Gas for the tail of a robotic fish passes from a hose in the dry front, through a watertight wall, into a soft trunk that is pulled off now and then. Design the connector; six a year.

Datum: wet face of the wall, on the hole's axis; x toward the dry side, in mm.

- Wall: 2.5 thick, with a smooth 5.0 bore, whose dry mouth has a lead-in 0.3 wide and 0.5 deep. An O-ring, 3.5 × 1, seals in it.
- Trunk side: a silicone port with a 2.9 bore, from x −0.4 to x −7. It must seal at 0.44 bar and slide off by hand.
- Dry side: a bracket with a 4.3 hole, from x 4.1 to x 7.5. Between wall and bracket there is a gap of 1.6.
- Hose: 3.2 outside, 2 bore, pushed on from x 8.5.
- It must not move out when the trunk is pulled off, nor in when it is pushed on.
- The bracket may stand slightly off the bore's axis.
- Flow: 77 mL/s of CO2.

Everything here is round and on one axis, so it is turned from 6 mm brass bar, which cuts cleanly and doesn't rust.

The bar's full diameter stays as a collar, 1.2 mm thick, in the 1.6 mm gap. Wall and bracket trap it both ways without a thread. The 3.5 mm shank has 0.4 mm of play all round in the bracket, so the wall's bore alone centres it.

In the wall run two lands of 4.9 mm, with the O-ring's groove between them. The groove's floor is 3.5 mm, which leaves 0.75 mm for a 1 mm cord: 25 per cent of squeeze.

On the wet side the shank stretches the silicone port by a fifth, and a tapered tip leads it in. It ends at x −6.5, inside the port.

The hose goes over a 6 mm barb, 2.5 mm at its widest. There the bore can only be 1.3 mm if a wall is to remain; most of the rest is drilled to 1.8 mm to ease the flow.

CAD program (build123d, mm):

```python
"""Port stem. It is drawn along Z, which is the brief's x; z = 0 is its end in the trunk, at x -6.5."""

import math
from build123d import *

BULKHEAD = 2.5
PORT_STEM_D = 3.5
STEM_LAND_D = 4.9
STEM_GROOVE_X = (0.5, 2)
BARB_LENGTH = 6
PORT_END_X = -6.5
STEM_COLLAR, STEM_REBATE, STEM_BARB_X = (6, 1.2), 1.6, 8.5
STEM_BORE, STEM_BORE_DEEP, BARB_BORE = 1.8, 13, 1.3


def turned(profile, axis=Axis.Z):
    """A body of revolution about Z or X: points of radius and place along the axis."""
    points = [(r, 0, a) if axis == Axis.Z else (a, 0, r) for r, a in profile]
    return Solid.revolve(Face(Wire.make_polygon(points)), 360, axis)


def facing(x, y, z, way):
    """The place of a piece whose own Z points that way."""
    return Plane((x, y, z), z_dir=way).location


def bore(x, y, z, way, d, depth, cone=True, angle=140):
    """A drilled hole from a point, with the point of its drill."""
    add(facing(x, y, z, way) * turned([(0, 0), (d / 2, 0), (d / 2, depth), (0, depth + cone * d / 2 / math.tan(math.radians(angle / 2)))]), mode=Mode.SUBTRACT)


UP = (0, 0, 1)


def port_stem_profile():
    """From the end in the trunk to the barb for the 2 mm hose. Two lands, with an O-ring between them, lie in the wall; the collar is shut in between that and the bracket."""
    r, collar, neck = PORT_STEM_D / 2, BULKHEAD + STEM_REBATE - PORT_END_X, STEM_BARB_X - PORT_END_X
    (rim, thick), end = (STEM_COLLAR[0] / 2, STEM_COLLAR[1]), neck + BARB_LENGTH
    land, (face, rear, front) = STEM_LAND_D / 2, (x - PORT_END_X for x in (0, *STEM_GROOVE_X))
    return [(r - 0.5, 0), (r, 1.2), (r, face), (land, face), (land, rear), (r, rear), (r, front), (land, front), (land, collar - thick),
            (rim, collar - thick), (rim, collar), (r, collar), (r, neck), (1.02, neck), (1.02, end - 2), (1.25, end - 2), (1, end)]


def bored_round(profile, bore_d):
    with BuildPart() as piece:
        with BuildSketch(Plane.XZ):
            Polygon(*profile, (bore_d / 2, profile[-1][1]), (bore_d / 2, profile[0][1]), align=None)
        revolve(axis=Axis.Z)
    return piece.part


with BuildPart() as stem:
    add(bored_round(port_stem_profile(), BARB_BORE))
    bore(0, 0, 0, UP, STEM_BORE, STEM_BORE_DEEP)

result = stem.part
```
